Three sheet-metal clamps hold a flat harness against a robot's arm. Each needs a soft filler that presses on every cable without cutting into it.
- Inside of the clamp: 52 wide, 18 high above the arm's face, upper corners of radius 1.5, 18 long along the cables (mm).
- Cables lie on the arm's face, side by side. Diameters 16, 14, 11 and 6 (a gas hose), centred at −16, −1, 11.5 and 20 from the clamp's middle.
- The filler stays in the clamp when that is taken off.
- The arm swings at up to 171°/s; the cables must neither rattle nor creep.
- Oil mist, grease and welding dust.
- Three per robot, 1,200 a year.

Four cables of different thickness under one flat bridge need a filler with four heights. The shape is the same all along the cable, so it can be cut from 12 mm NBR sheet by water jet, with no mould to pay for. A laser would char rubber this thick, and the cut edges are the ones that take the glue and touch the cables. NBR stands the grease.

Each cable gets a notch as deep as its diameter and 0.6 mm wider. Since the cables touch, the notches run together into one staircase of 16, 14, 11 and 6 mm. A narrow foot remains at each end.

The cushion is 18.5 mm high in an 18 mm clamp, so tightening the clamp squeezes it by 0.5 mm. Over the thickest cable that is 0.5 in 2.5 mm, a firm 20%; over the thinnest it is 0.5 in 12.5 mm, only 4%. The smallest line is held gently, which suits a hose. The upper corners follow the clamp's bends, and the cushion is bonded in.

The model, in CadQuery:

```python
"""Clamp cushion. It is bonded into a harness clamp, and bears on each cable at its own height."""

import cadquery as cq

# A cable: its diameter, and its place across the clamp, from the middle.
TRUNKS = [
    (16, -16),  # welding cable
    (14, -1),  # power trunk
    (11, 11.5),  # signal trunk
    (6, 20),  # gas hose
]
RUBBER_THICK = 12
CLAMP_THICK = 1.5
CLAMP_ROOM = (52, 18)
CUSHION_SQUEEZE = 0.5

wide, high = CLAMP_ROOM[0], CLAMP_ROOM[1] + CUSHION_SQUEEZE
cushion = (
    cq.Workplane("XY")
    .box(wide, high, RUBBER_THICK, centered=(True, False, False))
    .edges("|Z and >Y")
    .fillet(CLAMP_THICK)
)
for d, lane in TRUNKS:
    cushion = cushion.cut(
        cq.Workplane("XY").center(lane, 0).rect(d + 0.6, 2 * d).extrude(RUBBER_THICK)
    )

result = cushion
```
